Six linear axes in a laboratory instrument each need a bracket that holds the motor square to its rail. One bracket should serve all six: 1,200 a year.

- Motor: NEMA 17, 42.3 mm square, pilot 22 mm across and 2 high, four M3 threads 4.5 deep on a 31 mm square. An 8 mm lead screw runs out of its face.
- The screw's axis lies 28 mm above the bed.
- Bed: two M4 x 12 screws come up through it, 16 mm apart across the axis and 5 mm from the motor's face. 8 mm of each stands above the bed.
- On the long axes the rail's carriage runs up to the bracket as its end stop. The carriage's end is 31 mm wide and reaches from 4 to 15.4 mm above the bed.
- Thrust along the screw: 70 N in work, 260 N if the motor stalls.

A plain block, 10 mm thick, 42 wide and 49 high, is enough. It is milled from 6061 plate, tumbled and anodised.

The motor is centred by its pilot in a 22.2 mm bore, which also lets the lead screw through. The motor's screws enter from the carriage side. Two of them lie where the carriage's end arrives, so a proud head would be hit. I sink the heads 3.5 mm deep; 3 mm M3 heads then sit 0.5 mm below the face. An M3 x 10 reaches 3.5 mm into the motor, short of its 4.5 mm thread.

The foot has two blind M4 threads, 9.5 mm deep, for the 8 mm that stands above the bed. At a stall, 260 N x 28 mm tips the block about its edge, 5 mm from the screws: about 730 N on each, which an M4 can carry. Stress at the foot is 7,280 / 700 = 10 MPa, so the thickness is set by the threads and not by strength.

CAD program (FreeCAD, mm):

```python
"""Motor mount."""

import FreeCAD as App
import Part
from FreeCAD import Vector

SCREW_H = 28
MOUNT_T, MOUNT_W, MOUNT_PITCH, MOTOR_PITCH, MOTOR_SINK = 10, 42, 16, 31, 3.5  # NEMA 17
THREAD_L = 9.5  # the blind M4 thread
THREAD_PITCH = {2: 0.4, 3: 0.5, 4: 0.7, 5: 0.8, 6: 1, 9.73: 0.907}  # metric coarse and G1/8
RIGHT = Vector(1, 0, 0)
UP = Vector(0, 0, 1)

SPINDLE = Vector(0, 0, SCREW_H)  # the lead screw's line, on a mount's outer face


def rod(d, start, end, at, axis):
    return Part.makeCylinder(d / 2, end - start, at + axis * start, axis)


def tapped(d, depth, at, axis):
    """A blind thread with its core hole, from a point into the metal."""
    core = round(d - THREAD_PITCH[d], 1)
    return rod(d, 0, depth, at, axis).fuse(rod(core, depth, depth + 2 * THREAD_PITCH[d], at, axis))


def sunk(hole, head, grip, at, axis, depth=10):
    """A counterbored hole whose screw head bears on the given point."""
    return rod(hole, -grip, 0, at, axis).fuse(rod(head, 0, depth, at, axis))


def mount(height, bore):
    part = Part.makeBox(MOUNT_T, MOUNT_W, height, Vector(0, -MOUNT_W / 2, 0))
    part = part.cut(rod(bore, -1, MOUNT_T + 1, SPINDLE, RIGHT))
    for y in (-MOUNT_PITCH / 2, MOUNT_PITCH / 2):
        part = part.cut(tapped(4, THREAD_L, Vector(MOUNT_T / 2, y, 0), UP))
    return part


part = mount(SCREW_H + MOUNT_W / 2, 22.2)
for y in (-MOTOR_PITCH / 2, MOTOR_PITCH / 2):
    for z in (-MOTOR_PITCH / 2, MOTOR_PITCH / 2):
        seat = SPINDLE + Vector(MOUNT_T - MOTOR_SINK, y, z)
        part = part.cut(sunk(3.4, 6, MOUNT_T, seat, RIGHT))

result = part
Part.show(result)
```
